- Side member of a fork carriage, joining its mast rollers to two cross rails in front.
- Datum: lower roller axis; y forward, z up, x from the carriage's centre.
- Roller hubs sit on the outer face, x 335, with 24.6 mm spigots at z 0 and 480. Each roller takes 20 kN fore and aft.
- Cross ties, 80 mm high, meet the inner face at both roller heights and bring 32 kN sideways, shared by two cheeks.
- Cross rails: rear faces y 123, z 110-160 and 545-595. Beams fill the next 60 mm inward from each.
- Back plate between the beams: rear face y 135, z 220-485.
- Chain anchor bar, welded between the two cheeks' inner faces: y -67 to 83, z 125-150. Through it the chains lift carriage and load.
- Moving mast: flange tips x 340, cross members up to y -75.
- At the lowest lift the floor is at z -85.
- 120 a year, for welding.

The sideways push sets the thickness. Each cheek takes 16 kN from the lower tie, whose top edge lies 70 mm below the rail: 1.12 kN m across the plate. At 180 x 20 mm that is 93 MPa; a 15 mm plate would reach 166 MPa, too much for welds that see it reverse. Fore and aft, 20 kN at 110 mm makes only about 20 MPa.

S355 plate is laser-cut to one outline. The front edge stands on the rails and beams, and a tongue 12 mm deep reaches forward between the beams to the back plate, so one flat piece meets all of them.

The lower edge ends at z -50, 35 mm above the floor, and slopes up to the lower rail. The back stays 18 mm clear of the mast's cross members. Two 25 mm holes locate the hub spigots for welding.

CAD program (CadQuery, mm):

```python
"""Carriage cheek.

Here the lower roller axis lies at y 1087, z 565, and x is measured from the middle of the plate's thickness, 325 from the carriage's centre.
"""

import cadquery as cq

RAIL_Y = (1012, 1162)
CARRIAGE_ROLLER_Z = (565, 1045)
STUB_HOLE = 25
CHEEK_X = (315, 335)
CHEEK_BACK = 1030
CHEEK_Z = (515, 1150)
SHIFT_RAIL_Y = (1210, 1320)
UPPER_RAIL_Z = (1110, 1160)
LOWER_RAIL_Z = (675, 725)
BEAM = (80, 60, 6)


def mid(span):
    return (span[0] + span[1]) / 2


def size(span):
    return span[1] - span[0]


def about(length, centre=0):
    return centre - length / 2, centre + length / 2


BACK_PLATE_Y, BACK_PLATE_Z = SHIFT_RAIL_Y[0] + 2 * BEAM[2], (LOWER_RAIL_Z[1] + BEAM[1], UPPER_RAIL_Z[0] - BEAM[1])

front, (low, high) = SHIFT_RAIL_Y[0], about(size(BACK_PLATE_Z) - 20, mid(BACK_PLATE_Z))
cheek = (
    cq.Workplane("YZ")
    .polyline([
        (CHEEK_BACK, CHEEK_Z[0]),
        (RAIL_Y[1] - 20, CHEEK_Z[0]),
        (front, LOWER_RAIL_Z[0]),
        (front, low),
        (BACK_PLATE_Y, low),
        (BACK_PLATE_Y, high),
        (front, high),
        (front, CHEEK_Z[1]),
        (CHEEK_BACK, CHEEK_Z[1] - 45),
    ])
    .close()
    .extrude(size(CHEEK_X) / 2, both=True)
    .edges("|X").edges("<Y or <Z").fillet(30)
    .faces(">X").workplane(origin=(0, 0, 0))
    .pushPoints([(mid(RAIL_Y), z) for z in CARRIAGE_ROLLER_Z])
    .hole(STUB_HOLE)
)

result = cheek
```
